In a robot's rolling forearm joint, this ring ties the forearm to a hollow ring gear and clamps the inner ring of a crossed roller bearing, 110 × 145 × 15 mm, between them. Taking the bearing's front face as zero and forward as plus, the gear's 110 mm spigot ends at -12 and has five M5 threads on a 97 mm circle; five M6 screws on the same circle, midway between, pass forward from the gear into the forearm, which locates on a 130.1 mm recess from +9 to +11 and on a 4 mm dowel at 56 mm radius, 18° clockwise of an M5 screw as seen from the front. A 130 × 142 × 7 shaft seal runs at +1.5 to +8.5, cables need the 84 mm bore of gear and forearm kept clear, the joint sees up to 280 N m of tilting and 42 N m of twist in grease and dust, and 3,000 are needed a year.

Everything here is round and must run true, so the ring is turned from tube. C45 gives the seal lip a steel track, which aluminium would not.

A 110 mm spigot enters the bearing and stops 0.2 mm short of the gear. The screws therefore pull a 120 mm shoulder onto the inner ring and cannot bottom on the gear first. Ahead of it, a 130 mm land serves twice: the seal runs on it, and its end centres the forearm.

Between the 84 mm bore and the 110 mm spigot the wall is 13 mm, and the 97 mm screw circle runs down its middle. Tilting puts 4 × 280 / (5 × 0.097) = 2.3 kN on the worst M6, well within a high-strength screw. The M5 heads sit in 6 mm counterbores, below the face that the forearm seats on. The dowel hole is 8 mm deep.

CAD program (build123d, mm):

```python
"""J4 flange. Forward is +z, and the bearing's front face lies at z = 251."""

import math
from collections import namedtuple
from build123d import *

def polar(radius, angle):
    return radius * math.cos(math.radians(angle)), radius * math.sin(math.radians(angle))


def circle_of(diameter, count, start=0):
    return [polar(diameter / 2, start + 360 * k / count) for k in range(count)]


def spots(place, points, height=0):
    return [place * Pos(x, y, height) for x, y in points]


LEAD_IN = 0.5
CLEARANCE = {3: 3.4, 4: 4.5, 5: 5.5, 6: 6.6, 8: 9, 10: 11, 16: 18}
COUNTERBORE = {3: 6.2, 4: 7.6, 5: 9.5, 6: 11, 8: 16.5, 10: 20.5, 16: 32}  # from M8 up, for a washer
Round = namedtuple("Round", "start outside inside edge", defaults=((), LEAD_IN))  # a turned piece: (diameter, up to z) for each step
CASE_FRONT = 251
ROOT_FACE = 260
ROLL_BORE = 84
FLANGE_SEAT = 256
ROOT_SCREWS, RING_SCREWS, ROOT_DOWEL = circle_of(97, 5, 54), circle_of(97, 5, 18), [polar(56, 0)]
J4_FLANGE = Round(239.2, [(110, CASE_FRONT), (120, 252), (130, ROOT_FACE + 2)], [(ROLL_BORE, ROOT_FACE + 2)])
DOWN = (Align.CENTER, Align.CENTER, Align.MAX)


def contour(start, steps, edge, sense):
    """(radius, z) along turned steps, outside (sense 1) or inside (-1), with a chamfer on each corner that stands out."""
    points, low = [], start
    for k, (diameter, high) in enumerate(steps):
        before, after = (sense * (diameter - steps[j][0]) / 2 if 0 <= j < len(steps) else 9 for j in (k - 1, k + 1))
        first, last = (min(edge, round(rise / 2, 2)) for rise in (before, after))
        points += [(diameter / 2 - sense * first, low), (diameter / 2, low + first)] if before > 0 else [(diameter / 2, low)]
        points += [(diameter / 2, high - last), (diameter / 2 - sense * last, high)] if after > 0 else [(diameter / 2, high)]
        low = high
    return points


def half_section(piece):
    """The sketch of a turned piece, to be revolved about z."""
    inside = contour(piece.start, piece.inside, piece.edge, -1) or [(0, piece.start), (0, piece.outside[-1][1])]
    with BuildSketch(Plane.XZ) as sketch:
        Polygon(*contour(piece.start, piece.outside, piece.edge, 1), *inside[::-1], align=None)
    return sketch.sketch


def holes(places, diameter, depth, above=0):
    """Cuts plain holes under the places, and clears the room above them."""
    with Locations(*[place * Pos(0, 0, above) for place in places]):
        Cylinder(diameter / 2, depth + above, align=DOWN, mode=Mode.SUBTRACT)


with BuildPart() as flange:
    revolve(half_section(J4_FLANGE), Axis.Z)
    holes(spots(Pos(), ROOT_SCREWS, J4_FLANGE.start), CLEARANCE[6], 0, 30)
    holes(spots(Pos(), RING_SCREWS, FLANGE_SEAT), CLEARANCE[5], 30)
    holes(spots(Pos(), RING_SCREWS, FLANGE_SEAT), COUNTERBORE[5], 0, 10)
    holes(spots(Pos(), ROOT_DOWEL, J4_FLANGE.outside[-1][1]), 4, 8)

result = flange.part
```
